This part holds a liquid laboratory sample while it is stored, heated or spun, and closes over it.

- Datum: the top face of the rack or rotor, on the hole's axis. The hole is 8.1 mm across with 33 mm clear below; the part hangs in it by a 10 mm rim.
- 0.6 mL fits below the closure, and 20 µL pools at least 2.5 mm deep.
- Pipette tips, 5 mm across at the mouth and 1 mm at the end, reach the floor.
- Spun full at 20,000 g, 45 degrees to the axis.
- Stored at -80 °C; heated closed at 95 °C; autoclaved open at 121 °C; wiped with ethanol or bleach.
- Contents visible, readable to 0.1 mL.
- The closure stays attached, seals when inverted, and works by thumb: 40 N shut, 20 N open.
- Shop tools open along one straight line.
- 50 million a year, at most 1.5 US cents each.

A closure that stays attached, at this price, points to one injection moulding with a bending strap. Clear polypropylene takes the bend, the autoclave and the wipes.

The hole limits the outside to 7.9 mm, so a wall of 0.7 to 0.8 mm leaves room for 0.62 mL. The cone gathers 20 µL to a depth of 3.4 mm. A 1.1 mm flange over a thicker collar carries the spinning load.

The strap thins to a 0.35 mm web, 2.6 mm long, which is the half turn it makes when shut. Its bend is centred 7.55 mm from both the bore's axis and the plug's, so the plug lands over the mouth.

A hollow plug carries a 6.32 mm bead past a 6.12 mm ring into a 6.2 mm seat. The tab gives 2.7 to 1 leverage. Full and above 80 °C, it needs a cap clip.

Moulded with the cap flat, plug and bore draw the same way. Six raised marks show each 0.1 mL.

The model, in FreeCAD:

```python
"""Tube. The tube at rest, or flat as it leaves the mould.

The tip is at z = 0, on the hole's axis; the top face of the rack or rotor is at z = 29.9, under the flange.
"""

import FreeCAD as App
import Part
from FreeCAD import Vector
from math import acos, asin, atan2, cos, hypot, pi, radians, sin, tan

LENGTH = 31.0
FLANGE_D, FLANGE_T, FLANGE_EDGE = 10.0, 1.1, 0.25
ROOT_R = 0.3  # inside corners
COLLAR_D, COLLAR_H, COLLAR_BLEND = 7.9, 0.5, 0.2  # the wall is thickest where it hangs from the flange
BARREL_D, SHOULDER_D = 7.8, 7.3  # under the collar, and where the cone starts
CONE_H, TIP_R = 12.3, 2.05
WALL = 0.7
SEAT_D = 6.2  # seat of the plug, at the top of a bore with 0.5 degrees of draft
LEAD_H, LEAD_D, LEAD_FOOT_D = 0.7, 7.4, 6.4  # lead-in for the plug
RING_DEPTH, RING_H = 2.0, 0.04  # crest of the snap ring: below the rim, and proud of the seat
RING_BACK = 0.2  # its short flank catches the bead; a long curved ramp leads up to it
MARKS, MARK_UL = 6, 100
MARK_H, MARK_BELOW, MARK_ABOVE = 0.03, 0.08, 0.2  # height, and width of each flank
LONG_ARC, SHORT_ARC = 84, 40  # degrees round the tube
HINGE_REACH = 7.55  # from the centre of the bend to the tube's axis, and to the plug's
HINGE_RISE = 0.2  # centre of the bend above the rim
BEND_R, WEB_T = 0.65, 0.35
BEND_L = pi / 2 * (BEND_R + WEB_T / 2)
WEB_LAND = BEND_L / 2  # the web runs on this far into each leg, which makes the half turn of the shut strap
STRAP_W = 3.0
STRAP_LAP = 0.8  # it runs this far into flange and cap
PAD_D, PAD_X = 0.9, -6.6  # small round pad under the strap
OPEN, FLAT = 90, 180  # degrees from shut: at rest, and as moulded
CAP_D, CAP_T, CAP_EDGE = 9.6, 1.5, 0.25
TAB_REACH, TAB_R = 8.2, 3.2
POCKET_RIM, POCKET_R, POCKET_DEPTH = 0.9, 0.4, 0.5  # under the tab
GROOVE_D, GROOVE_DEPTH = 8.6, 0.35  # round the plug, inside the rim that lands on the flange
PLUG_L, NECK_D, NECK_L, NOSE_D = 2.7, 6.05, 1.5, 5.95
SQUEEZE = 0.12  # of the bead in its seat, on the diameter
BEAD_D = SEAT_D + SQUEEZE
LAND_AT, LAND_L = RING_DEPTH + RING_BACK, 0.15  # sealing land on the bead's crest, just behind the snap ring
PLUG_MOUTH_D = 5.2
PLUG_WALL, PLUG_DRAFT = 0.6, 1  # wall of the neck, and draft inside it
ROOF_T = 0.9  # plate inside the plug
HINGE = Vector(-HINGE_REACH, 0, LENGTH + HINGE_RISE)
STRAP_TOP = HINGE.z - BEND_R
FROM_HINGE = App.Placement(Vector(HINGE_REACH, 0, -HINGE_RISE), App.Rotation())
CAP_PLACE = App.Placement(HINGE, App.Rotation(Vector(0, 1, 0), -OPEN)) * FROM_HINGE
FLAT_PLACE = App.Placement(HINGE + Vector(-BEND_L, 0, 0), App.Rotation(Vector(0, 1, 0), -FLAT)) * FROM_HINGE
BARREL_TOP = (BARREL_D / 2, LENGTH - FLANGE_T - COLLAR_H - COLLAR_BLEND)
SEAT_TOP = (SEAT_D / 2, LENGTH - LAND_AT)
SHOULDER_R = SHOULDER_D / 2
CONE_ANGLE = atan2(SHOULDER_R, CONE_H - TIP_R) - asin(TIP_R / hypot(SHOULDER_R, CONE_H - TIP_R))


def tip_end(radius):
    """Where a ball about the tip's centre runs into the cone, as (r, z)."""
    return radius * cos(CONE_ANGLE), TIP_R - radius * sin(CONE_ANGLE)


def between(z, low, high):
    """The radius at z on the straight wall through two points (r, z)."""
    return low[0] + (high[0] - low[0]) * (z - low[1]) / (high[1] - low[1])


def outside_r(z):
    return between(z, (SHOULDER_R, CONE_H), tip_end(TIP_R) if z < CONE_H else BARREL_TOP)


def bore_r(z):
    return between(z, (SHOULDER_R - WALL, CONE_H), tip_end(TIP_R - WALL) if z < CONE_H else SEAT_TOP)


def level(microlitres, step=0.01):
    """The height to which this much liquid fills the tube."""
    ball = TIP_R - WALL
    z = tip_end(ball)[1]
    held = pi * (z - WALL) ** 2 * (ball - (z - WALL) / 3)
    while held < microlitres:
        held += pi * bore_r(z + step / 2) ** 2 * step
        z += step
    return z


def path(*points):
    """Straight edges through points (x, z)."""
    return Part.makePolygon([Vector(x, 0, z) for x, z in points]).Edges


def upright_arc(start, end):
    """An arc between points (x, z) that is parallel to the z axis at its start."""
    a, b = Vector(start[0], 0, start[1]), Vector(end[0], 0, end[1])
    radius = (b - a).Length ** 2 / (2 * (b.x - a.x))
    centre = a + Vector(radius, 0, 0)
    way = (a + b) * 0.5 - centre
    way.normalize()
    return Part.Arc(a, centre + way * abs(radius), b).toShape()


def tip_arc(radius):
    """A ball about the tip's centre, from the axis to the cone."""
    middle = (pi / 2 + CONE_ANGLE) / 2
    r, z = tip_end(radius)
    return Part.Arc(Vector(0, 0, TIP_R - radius),
                    Vector(radius * cos(middle), 0, TIP_R - radius * sin(middle)),
                    Vector(r, 0, z)).toShape()


def turned(edges, angle=360):
    """The closed profile, revolved about the z axis."""
    return Part.Face(Part.Wire(edges)).revolve(Vector(0, 0, 0), Vector(0, 0, 1), angle)


def edges_at(shape, z):
    """The edges with their centre at this height."""
    return [e for e in shape.Edges if abs(e.CenterOfMass.z - z) < 1e-5]


def cap_outline(inset=0):
    """The pear shape of plate and tab."""
    tab_x = TAB_REACH - TAB_R
    turn = acos((CAP_D / 2 - TAB_R) / tab_x)
    way = Vector(cos(turn), sin(turn), 0)
    a, b = way * (CAP_D / 2 - inset), Vector(tab_x, 0, 0) + way * (TAB_R - inset)
    a_low, b_low = Vector(a.x, -a.y, 0), Vector(b.x, -b.y, 0)
    return Part.Face(Part.Wire([
        Part.Arc(a, Vector(inset - CAP_D / 2, 0, 0), a_low).toShape(),
        Part.makeLine(a_low, b_low),
        Part.Arc(b_low, Vector(TAB_REACH - inset, 0, 0), b).toShape(),
        Part.makeLine(b, a),
    ]))


def body():
    under = LENGTH - FLANGE_T
    collar_r, flange_r = COLLAR_D / 2, FLANGE_D / 2
    lead_foot, crest = (LEAD_FOOT_D / 2, LENGTH - LEAD_H), (SEAT_D / 2 - RING_H, LENGTH - RING_DEPTH)
    part = turned([
        tip_arc(TIP_R),
        *path(tip_end(TIP_R), (SHOULDER_R, CONE_H), BARREL_TOP),
        upright_arc(BARREL_TOP, (collar_r, under - COLLAR_H)),
        *path((collar_r, under - COLLAR_H), (collar_r, under - ROOT_R)),
        upright_arc((collar_r, under - ROOT_R), (collar_r + ROOT_R, under)),
        *path((collar_r + ROOT_R, under), (flange_r - FLANGE_EDGE, under)),
        upright_arc((flange_r, under + FLANGE_EDGE), (flange_r - FLANGE_EDGE, under)),
        *path((flange_r, under + FLANGE_EDGE), (flange_r, LENGTH - FLANGE_EDGE)),
        upright_arc((flange_r, LENGTH - FLANGE_EDGE), (flange_r - FLANGE_EDGE, LENGTH)),
        *path((flange_r - FLANGE_EDGE, LENGTH), (LEAD_D / 2, LENGTH), lead_foot),
        upright_arc(crest, lead_foot),
        *path(crest, SEAT_TOP, (SHOULDER_R - WALL, CONE_H), tip_end(TIP_R - WALL)),
        tip_arc(TIP_R - WALL),
        *path((0, WALL), (0, 0)),
    ])
    # Graduations, on the front
    marks = []
    for n in range(1, MARKS + 1):
        z = level(n * MARK_UL)
        low, high = z - 2 * MARK_BELOW, z + 2 * MARK_ABOVE
        foot = (outside_r(low) - MARK_H, low)
        mark = turned(path(foot, (outside_r(z) + MARK_H, z), (outside_r(high) - MARK_H, high), foot),
                      LONG_ARC if n % 2 else SHORT_ARC)
        marks.append(mark.rotated(Vector(0, 0, 0), Vector(0, 0, 1), -90 - LONG_ARC / 2))
    return part.fuse(marks).removeSplitter()


def cap():
    part = cap_outline().extrude(Vector(0, 0, CAP_T))
    part = part.makeFillet(CAP_EDGE, edges_at(part, 0) + edges_at(part, CAP_T))
    # Pocket under the tab
    plate = Part.makeCylinder(CAP_D / 2, POCKET_DEPTH)
    plate = plate.rotated(Vector(0, 0, 0), Vector(0, 0, 1), 180)  # keeps its seam out of the pocket
    pocket = cap_outline(POCKET_RIM).extrude(Vector(0, 0, POCKET_DEPTH)).cut(plate)
    corners = [e for e in edges_at(pocket, POCKET_DEPTH / 2) if e.CenterOfMass.x < CAP_D / 2]
    pocket = pocket.makeFillet(POCKET_R, corners)
    pocket = pocket.makeFillet(ROOT_R, edges_at(pocket, POCKET_DEPTH))
    part = part.cut(pocket)
    # Groove round the plug
    groove = Part.makeCylinder(GROOVE_D / 2, GROOVE_DEPTH).cut(Part.makeCylinder(NECK_D / 2, GROOVE_DEPTH))
    groove = groove.makeFillet(ROOT_R, edges_at(groove, GROOVE_DEPTH))
    part = part.cut(groove)
    # Plug, flared to its sealing bead
    neck_end, nose = (NECK_D / 2, -NECK_L), (NOSE_D / 2, -PLUG_L)
    land = (BEAD_D / 2, -LAND_AT), (BEAD_D / 2, -LAND_AT - LAND_L)
    plug = turned([
        *path(nose, (0, -PLUG_L), (0, 0), (NECK_D / 2, 0), neck_end),
        upright_arc(neck_end, land[0]),
        *path(*land),
        upright_arc(land[1], nose),
    ])
    part = part.fuse(plug).removeSplitter()
    # Its hollow lets the bead give
    throat, roof = NECK_D / 2 - PLUG_WALL, CAP_T - ROOF_T
    floor_r = throat - (NECK_L + roof) * tan(radians(PLUG_DRAFT))
    hollow = Part.makeCone(throat, floor_r, NECK_L + roof, Vector(0, 0, -NECK_L))
    hollow = hollow.makeFillet(ROOT_R, edges_at(hollow, roof))
    mouth = Part.makeCone(PLUG_MOUTH_D / 2, throat, PLUG_L - NECK_L, Vector(0, 0, -PLUG_L))
    return part.cut(hollow.fuse(mouth)).removeSplitter()


def strap(place, flat):
    def on_cap(x, z):
        point = place.multVec(Vector(x, 0, z))
        return point.x, point.z

    def bend(ends, radius):
        a, b = [Vector(x, 0, z) for x, z in ends]
        if flat:
            return Part.makeLine(a, b)
        way = (a + b) * 0.5 - HINGE
        way.normalize()
        return Part.Arc(a, HINGE + way * radius, b).toShape()

    under, inner = LENGTH - FLANGE_T, HINGE_RISE + BEND_R
    inside = [(HINGE.x, STRAP_TOP), on_cap(-HINGE_REACH, inner)]
    outside = [(HINGE.x, STRAP_TOP - WEB_T), on_cap(-HINGE_REACH, inner + WEB_T)]
    # Leg on the flange, the bend's inside, leg on the cap, the bend's outside
    section = Part.Face(Part.Wire([
        *path(outside[0], (HINGE.x + WEB_LAND, STRAP_TOP - WEB_T), (-FLANGE_D / 2, under),
              (-FLANGE_D / 2 + STRAP_LAP, under), (-FLANGE_D / 2 + STRAP_LAP, STRAP_TOP), inside[0]),
        bend(inside, BEND_R),
        *path(inside[1], on_cap(-CAP_D / 2 + STRAP_LAP, inner), on_cap(-CAP_D / 2 + STRAP_LAP, CAP_T),
              on_cap(-CAP_D / 2, CAP_T), on_cap(-HINGE_REACH + WEB_LAND, inner + WEB_T), outside[1]),
        bend(outside, BEND_R + WEB_T),
    ]))
    part = section.translated(Vector(0, -STRAP_W / 2, 0)).extrude(Vector(0, STRAP_W, 0))
    # Pad
    pad = Part.makeCylinder(PAD_D / 2, STRAP_TOP - under, Vector(PAD_X, 0, under))
    return part.fuse(pad).removeSplitter()


flat = False

place = FLAT_PLACE if flat else CAP_PLACE
parts = [body(), strap(place, flat), cap().transformed(place.toMatrix())]

result = parts[0].fuse(parts[1:]).removeSplitter()
Part.show(result)
```
